- Turns two rows of guide balls round at each end of a slider that runs in a U rail at 500 mm/s.
- Datum: slider end face x = 0, machine plate z = 0, centreline y = 0.
- Balls 3.175, at z = 15: loaded at y = ±19.15 in the rail's grooves, returning in 3.5 bores at y = ±12.15. Separate half-spools, 2.1 radius and 5.2 high, form the inner walls.
- Slider: 2.5 mm holes, 3 deep, at (±8, 10.3); M2.5 screws pass at (±12, 20).
- A 12 mm ball screw passes at z = 20 and needs grease, as do the balls, from an M3 nipple reached from the side.
- A 0.5 mm ball-retaining wire hooks in at the outer face, z = 15.
- A steel plate covers that face and presses with 270 N at (±14.2, 15).
- Rail channel 38.6 wide, its floor 18 wide at z = 5 and rising at 30° to the walls; a cover's edges at z = 34.5; at most 12 long. 3,000 a year.

Ball turns, grease ways and locating pins in one small piece call for moulding, and acetal slides well against steel balls. The mould parts at the slider face.

The turns are half-round rooms with a 3.44 track, which leaves the balls 0.27 of play. Two pins of 2.42 line the turns up with the return bores; the screws alone would leave a step for the balls to catch on. Tongues reach into the rail's grooves and scoop the balls out, starting from a thin lip.

The cap is 37.4 wide, 0.6 clear of each rail wall, and 10.4 long. An 18 mm bore passes the screw. A gallery leads grease from the side nipple to this bore, and short ways lead on to the turns. Pockets from the outer face thin most walls to about 1.5 against sink marks. One pair also takes the wire's hooks, behind slots 0.5 deep that keep the wire flush under the plate. A single pocket, 6 wide and 8.4 deep, lies under the bore from z = 8.2 to 9.5: without it 4.3 would be left solid there, which can sink and let grease past the faces. For the same reason the gallery is 12.2 wide, which leaves a wall of 1.8 on the side away from the nipple; at 10.2 wide it would leave 3.8.

CAD program (CadQuery, mm):

```python
"""End cap."""

from math import radians, tan
import cadquery as cq

CLEAR = {2: 2.4, 2.5: 2.9, 3: 3.4, 4: 4.5}
DRAFT = 0.5
SLOPE = 30
AXIS_Z = 20
BREAK = 0.3  # lead-in of small holes and short pilots
GUIDE_Y, GUIDE_Z = 19.15, 15
TURN_R = 3.5
TURN_Y = GUIDE_Y - TURN_R
WIRE_D = 0.5
WIRE_LEG = 4.5
BODY_FLAT = 18.4
STACK_Y = 12
CAP_PIN, CAP_PIN_D, CAP_PIN_L, CAP_PIN_PLAY = (8, 10.3), 2.5, 2.5, 0.08  # y, z of the two pins that put each cap's turns in line with the bores
STACK_W, STACK_Z, STACK_SHOULDER, STACK_TOP, STACK_TOP_W, STACK_R = 37.4, 6.7, 26, 33, 20, 1.8
TONGUE_LUG = 3
CAP_L, CAP_BORE, CAP_FLOOR, CAP_SHALLOW = 10.4, 18, 2, 3.4
TURN_D, TONGUE_FROM, TONGUE_TO = 3.44, 1.9, 7  # the cap's tongue begins where the turn's wall leaves it a lip of 0.14
RETURN_GUIDE_R, RETURN_GUIDE_H, SEAT_PLAY = 2.1, 5.2, 0.1
VESTIGE_W, VESTIGE_H, VESTIGE_DEPTH = 1.6, 0.6, 1.3  # room at each end of the seat for the vestige of the guide's gate
GREASE_Z, GREASE_THREAD = 30, 6  # M3 for the nipple
GALLERY_W, GALLERY_TOP, OIL_WAY_W, OIL_WAY_DEPTH = 12.2, 31.9, 1.4, 2.5  # grease passages to the screw and to the ball turns
CAP_CORING = [([(14.8, 18.8), (17.2, 18.8), (17.2, 24.5), (10.6, 24.5), (10.6, 22.7), (14.8, 22.7)], CAP_L - CAP_FLOOR),
              ([(10.2, 17.2), (8.8, 13.6), (17.2, 13.6), (17.2, 17.2)], CAP_SHALLOW),
              ([(4.6, 8.2), (8.8, 8.2), (12.4, 10.3), (12.4, 12), (7.6, 12), (4.6, 10)], CAP_L - CAP_FLOOR)]  # corners (y, z) and depth
LOW_POCKET_W, LOW_POCKET_Z = 6, (8.2, 9.5)  # the single pocket under the bore


def outline(points, radius):
    """A sketch through corners (u, v), all rounded."""
    return cq.Sketch().polygon(points + points[:1]).vertices().fillet(radius).reset()


def both_sides(half):
    """The corners of a section that is symmetric about u = 0, from those of its right half."""
    return half + [(-u, v) for u, v in reversed(half)]


def pair(y, z):
    return [(-y, z), (y, z)]


def stack_corners():
    """The corners of the cap's outline."""
    side, top, flat = STACK_W / 2, STACK_TOP_W / 2, BODY_FLAT / 2
    return both_sides([(flat, STACK_Z), (side, STACK_Z + (side - flat) * tan(radians(SLOPE))), (side, STACK_SHOULDER),
                       (top, STACK_SHOULDER), (top, STACK_TOP)])


def turn_rooms():
    """The two half-round rooms in which the guide balls turn, with the seats of the return guides and the oil ways from the bore."""
    track = (
        cq.Workplane("YZ")
        .moveTo(0, -TURN_D / 2 - 0.1)
        .lineTo(TURN_R, -TURN_D / 2)
        .threePointArc((TURN_R + TURN_D / 2, 0), (TURN_R, TURN_D / 2))
        .lineTo(0, TURN_D / 2 + 0.1)
        .close()
        .revolve(180, (0, 0), (0, -1))
    )
    seat_r, seat_h = RETURN_GUIDE_R + SEAT_PLAY, RETURN_GUIDE_H + 2 * SEAT_PLAY
    seat = cq.Workplane("YZ").moveTo(seat_r / 2, 0).rect(seat_r, seat_h).revolve(180, (-seat_r / 2, 0), (-seat_r / 2, -1)) \
        if False else (
        cq.Workplane("YZ")
        .polyline([(0, -seat_h / 2), (seat_r, -seat_h / 2), (seat_r, seat_h / 2), (0, seat_h / 2)])
        .close()
        .revolve(180, (0, 0), (0, -1))
    )
    oil_way = cq.Workplane("YZ").moveTo(-TURN_R - 3, 0).rect(5, OIL_WAY_W).extrude(OIL_WAY_DEPTH)
    vestiges = (
        cq.Workplane("YZ")
        .pushPoints([(0, -RETURN_GUIDE_H / 2), (0, RETURN_GUIDE_H / 2)])
        .rect(VESTIGE_W, 2 * VESTIGE_H)
        .extrude(VESTIGE_DEPTH)
    )
    room = track.union(seat).union(oil_way).union(vestiges)
    return [room.rotate((0, 0, 0), (1, 0, 0), 90 - 90 * y / TURN_Y).translate((0, y, z)) for y, z in pair(TURN_Y, GUIDE_Z)]


def moulded_end_cap():
    cap = cq.Workplane("YZ").placeSketch(outline(stack_corners(), STACK_R)).extrude(CAP_L, taper=DRAFT)
    # Tongues scoop the balls out of the rail's grooves
    tongues = (
        cq.Workplane("YZ", origin=(TONGUE_FROM, 0, 0))
        .pushPoints(pair(GUIDE_Y - 0.5, GUIDE_Z))
        .slot2D(1 + TONGUE_LUG, TONGUE_LUG)
        .extrude(TONGUE_TO - TONGUE_FROM, taper=DRAFT)
    )
    cap = cap.union(tongues)
    for room in turn_rooms():
        cap = cap.cut(room)
    pins = (
        cq.Workplane("YZ")
        .pushPoints(pair(*CAP_PIN))
        .circle((CAP_PIN_D - CAP_PIN_PLAY) / 2)
        .extrude(-CAP_PIN_L)
        .faces("<X")
        .edges()
        .chamfer(BREAK)
    )
    cap = cap.union(pins)

    # Bore, grease gallery, screw holes and coring open toward the backing plate
    back = cq.Workplane("YZ", origin=(CAP_L, 0, 0))
    bore = back.moveTo(0, AXIS_Z).circle(CAP_BORE / 2).extrude(-CAP_L, taper=DRAFT)
    gallery = (
        back.moveTo(STACK_TOP_W / 2 - GREASE_THREAD - GALLERY_W / 2, (AXIS_Z + GALLERY_TOP) / 2)
        .rect(GALLERY_W, GALLERY_TOP - AXIS_Z)
        .extrude(-CAP_L, taper=DRAFT)
    )
    screw_holes = back.pushPoints(pair(STACK_Y, AXIS_Z)).circle(CLEAR[2.5] / 2).extrude(-CAP_L, taper=DRAFT)
    cap = cap.cut(bore).cut(gallery).cut(screw_holes)
    for corners, depth in CAP_CORING:
        pocket = back.placeSketch(outline(corners, 0.6)).extrude(-depth, taper=DRAFT)
        cap = cap.cut(pocket).cut(pocket.mirror("XZ"))
    low_pocket = outline(both_sides([(LOW_POCKET_W / 2, z) for z in LOW_POCKET_Z]), 0.4)
    cap = cap.cut(back.placeSketch(low_pocket).extrude(CAP_FLOOR - CAP_L, taper=DRAFT))
    wire_slots = back.pushPoints(pair(STACK_W / 2, GUIDE_Z)).rect(WIRE_LEG + 1, WIRE_D + 0.1).extrude(-WIRE_D)
    return cap.cut(wire_slots)


# The nipple's thread opens into the gallery; a side pin cores it
nipple_hole = (
    cq.Workplane("XZ", origin=(CAP_L / 2, STACK_TOP_W / 2, GREASE_Z))
    .circle(3 / 2)
    .extrude(GREASE_THREAD + 1.2)
)

result = moulded_end_cap().cut(nipple_hole)
```
